A mast slides in an upright box guide, 1,560 mm tall. Design the guide's rear wall. It joins two side plates whose inner faces are 1,010 mm apart, and keeps the guide square against 7 kN along the wall.

Measure from the wall's middle, seen from outside. Four track rollers, 160 mm across and 56 mm wide, sit against the side plates at 510 mm up and down. Their axes lie 75 mm outside the wall's inner face, so they reach in through it to the mast. Their 80 mm studs must be drawn inward before a roller comes out.

The wall also carries a 14 kg cable reel, 205 mm to the left, on four M6 at ±62 mm each way. A supply socket sits 150 mm to the right, on four M5 at ±41 by ±20 mm. Two a year.

This wall only works in shear and holds light fittings, so 6 mm S355 is enough.

Each roller gets a gate in the wall's edge. Where it passes the wall, a roller is about 80 mm high, and the gate is 130 mm high. To come out, a roller moves 80 mm inward past its own 56 mm, so the gate runs 170 mm deep.

Two windows of 540 x 540 mm take out weight, with 80 mm corners. They leave a band 260 mm high across the middle, where the reel and the socket go. Beside each gate 65 mm of plate remains. The two strips carry 7,000 / (2 x 65 x 6) = 9 MPa of shear on average. Bending loads them more, as each is free of its side plate over the gate's 130 mm: 3,500 x 65 / (6 x 65² / 6) = 54 MPa at the gate's ends. That is still far below the 355 MPa at which the steel yields.

One laser cut makes outline, gates, windows and screw holes. The threads are cut after welding. The plate is thick enough for one diameter of M6.

CAD program (build123d, mm):

```python
"""Yoke back. Its middle band carries the cable reel and the supply socket."""

from build123d import *

MAST_W = 1000
YOKE_H = 1560
YOKE_GAP = 5
YOKE_BACK_T = 6
YOKE_X = MAST_W / 2 + YOKE_GAP
ROLLER_Z = YOKE_H / 2 - 270
EAR_H = 180
ROLLER_GATE = (170, 130)
SOCKET_X = -150
PLUG_SCREWS = [(x, y) for x in (-41, 41) for y in (-20, 20)]
REEL_X = 205
REEL_SCREWS = [(x, y) for x in (-62, 62) for y in (-62, 62)]


def outline(corners, origin=(0, 0)):
    """A flat outline through corners (x, y) or (x, y, radius), counted from origin."""
    spots = [(c[0] - origin[0], c[1] - origin[1]) for c in corners]
    with BuildSketch() as shape:
        Polygon(*spots, align=None)
        for spot, corner in zip(spots, corners):
            if len(corner) > 2:
                fillet(shape.vertices().sort_by_distance((*spot, 0))[0], corner[2])
    return shape.sketch


def quartered(corners):
    """The outline whose corners in the first quarter are given, from the x axis round to the y axis."""
    half = corners + [(-x, *rest) for x, *rest in corners[::-1]]
    return outline(half + [(x, -y, *rest) for x, y, *rest in half[::-1]])


def yoke_wall(ear):
    """Front or back of the guide, between its sides, with a gate for each face roller; its ends reach out to ear."""
    x, (deep, high), top = YOKE_X, ROLLER_GATE, YOKE_H / 2
    gate = [(x, ROLLER_Z - high / 2), (x - deep, ROLLER_Z - high / 2, 30), (x - deep, ROLLER_Z + high / 2, 30), (x, ROLLER_Z + high / 2)]
    return quartered(gate + ([(x, top - EAR_H, 6), (ear, top - EAR_H, 30), (ear, top, 30)] if ear > x else [(x, top)]))


with BuildPart() as back:
    with BuildSketch():
        add(yoke_wall(YOKE_X))
        with Locations((0, -400), (0, 400)):
            RectangleRounded(540, 540, 80, mode=Mode.SUBTRACT)
        for middle, screws, d in ((REEL_X, REEL_SCREWS, 6), (SOCKET_X, PLUG_SCREWS, 5)):
            with Locations(*[(x - middle, y) for x, y in screws]):
                Circle(d / 2, mode=Mode.SUBTRACT)
    extrude(amount=YOKE_BACK_T)

result = back.part
```
